- One of two keys, set opposite each other, that carry 24 N m in all from a spindle's nose into a BT30 tool holder. The holder's flange is 46 mm across and its slots take a 15.9 mm key, which stands 10 mm ahead of the shaft's face (the datum).
- The shaft has a slot 16 mm wide and 3.5 mm deep across its face. The socket's chamfered mouth reaches 17.2 mm radius.
- A nut, M48 x 1.5, surrounds the shaft with its face 1.5 mm behind the datum. It has 24 M5 holes on a 57 mm circle and stops at any angle. The key must be fixed to it and keep it from turning.
- A fixed cover with a 67 mm bore surrounds the turning nose.
- Tools are changed constantly; chips and coolant are about.
- 600 a year.

Each key carries 12 N m at 20.25 mm radius, or 593 N. The driving dog is 15.9 mm wide and runs from 17.5 mm radius, clear of the socket's mouth, to 23 mm, level with the holder's flange. Its tip has 0.8 mm chamfers to find the holder's slot.

Behind the dog a heel sinks 3.3 mm into the shaft's slot. It stops at 21.5 mm radius, inside the nut's thread. The torque goes through this heel, so the screw needn't carry it; it clamps key and nut together.

A 5 mm thick foot reaches over the nut. Its slot, 13.5 x 5.5 mm, gives an M5 screw 8 mm of travel against a hole pitch of 7.5 mm, so one hole is always in reach. The foot ends in an arc of 32.7 mm radius, 0.8 mm inside the cover.

It is milled from square 16MnCr5 bar, case-hardened against the holders' wear, and ground on the flanks.

The model, in FreeCAD:

```python
"""Drive key. Its slotted foot spans one hole pitch, so it clamps to the nose nut at any angle and keeps it from turning.

The Z axis is the spindle's. z = 0 is the nut's face, 1.5 mm behind the shaft's; z rises rearward, so the dog points down.
"""

import FreeCAD as App
import Part
from FreeCAD import Vector

EDGE = 0.5
NOSE_NUT_Z = 11.5
BALANCE_CIRCLE = 57
DOG_W, DOG_IN, DOG_OUT, DOG_HEEL, DOG_HEEL_H, DOG_LEAD = 15.9, 17.5, 23, 21.5, 1.8, 0.8  # BT30 drive key
FOOT_OUT, FOOT_T, FOOT_R, FOOT_SLOT_L, FOOT_SLOT_W = 32.7, 5, 1.5, 13.5, 5.5
TOL = 1e-3

foot_end = FOOT_OUT + 1  # spare length, trimmed by the cylinder below
profile = [(DOG_IN, -NOSE_NUT_Z), (DOG_OUT, -NOSE_NUT_Z), (DOG_OUT, -FOOT_T), (foot_end, -FOOT_T), (foot_end, 0),
           (DOG_HEEL, 0), (DOG_HEEL, DOG_HEEL_H), (DOG_IN, DOG_HEEL_H)]
points = [Vector(x, -DOG_W / 2, z) for x, z in profile]
key = Part.Face(Part.makePolygon(points + points[:1])).extrude(Vector(0, DOG_W, 0))
roots = [Vector(DOG_OUT, 0, -FOOT_T), Vector(DOG_HEEL, 0, 0)]
key = key.makeFillet(EDGE, [e for e in key.Edges if any(e.CenterOfMass.isEqual(root, TOL) for root in roots)])

bore = Part.makeCylinder(FOOT_OUT, 2 * NOSE_NUT_Z, Vector(0, 0, -NOSE_NUT_Z))
bore.rotate(Vector(0, 0, 0), Vector(0, 0, 1), 180)  # keeps the seam off the foot
key = key.common(bore)  # its end follows the cover's bore

# upright corners at the end of the foot
corners = [e for e in key.Edges
           if e.CenterOfMass.x > DOG_OUT + EDGE and abs(e.CenterOfMass.z + FOOT_T / 2) < TOL]
key = key.makeFillet(FOOT_R, corners)

# bottom side edges of the dog
lead = [e for e in key.Edges
        if abs(e.CenterOfMass.z + NOSE_NUT_Z) < TOL and abs(abs(e.CenterOfMass.y) - DOG_W / 2) < TOL]
key = key.makeChamfer(DOG_LEAD, lead)

x, r = BALANCE_CIRCLE / 2, FOOT_SLOT_W / 2
y = FOOT_SLOT_L / 2 - r
slot = Part.Wire([
    Part.LineSegment(Vector(x + r, -y, 0), Vector(x + r, y, 0)).toShape(),
    Part.Arc(Vector(x + r, y, 0), Vector(x, y + r, 0), Vector(x - r, y, 0)).toShape(),
    Part.LineSegment(Vector(x - r, y, 0), Vector(x - r, -y, 0)).toShape(),
    Part.Arc(Vector(x - r, -y, 0), Vector(x, -y - r, 0), Vector(x + r, -y, 0)).toShape(),
])
key = key.cut(Part.Face(slot).extrude(Vector(0, 0, -FOOT_T)))

result = key
Part.show(result)
```
